Every drive tray gets an identification label, 200,000 a year, on the inner face of its left steel rail, where it can be read while the tray is empty on the bench. Measured rearward from the back of the tray's bezel and up from the tray's underside, the flat stretch of wall, broken only by holes and pits up to 2 mm across, runs from a slot that ends at 58.8 mm to a raised screw seat that begins at 89.3 mm, and from the top of a bend at 1.2 mm to the rail's upper edge at 16.5 mm. A drive later slides past with as little as 0.45 mm between its side and the bare wall. The label must stay on in warm moving air and must not be caught by the drive. It is put on by hand as the last step of assembly.

I make it 26 x 13 mm, from 60 to 86 mm rearward and from 2.35 to 15.35 mm up, which uses most of the free stretch but leaves at least 1.1 mm to the slot, the bend and the upper edge, and about 3 mm to the screw seat. Placing it by hand is good to about 1 mm, and the margins allow for that. A label of 27 x 14 mm, with 0.4 mm to the slot and the bend, could end up 0.6 mm over the slot or on the bend, where its edge would start to peel.

White polyester film, 0.1 mm thick, lets the drive pass with 0.35 mm to spare. It also keeps its size in warm air better than paper would. The adhesive is on the film, so nothing else is needed at the bench.

The corners have a 0.5 mm radius, because a square corner is where a passing drive would start to lift it. The outline is a plain rectangle, so a steel-rule die can cut it on its liner.

The part in CadQuery (millimetres):

```python
"""Label, drawn lying flat: x runs rearward from the bezel's back, y up from the tray's underside.
The adhesive is on the face at z = 0."""

import cadquery as cq

# Placed by hand to about 1 mm: at least 1.1 mm is left to the slot, the bend and the rail's upper edge
LABEL_X, LABEL_Z, LABEL_T, LABEL_R = (60, 86), (2.35, 15.35), 0.1, 0.5

result = (
    cq.Workplane("XY")
    .center(sum(LABEL_X) / 2, sum(LABEL_Z) / 2)
    .rect(LABEL_X[1] - LABEL_X[0], LABEL_Z[1] - LABEL_Z[0])
    .extrude(LABEL_T)
    .edges("|Z")
    .fillet(LABEL_R)
)
```
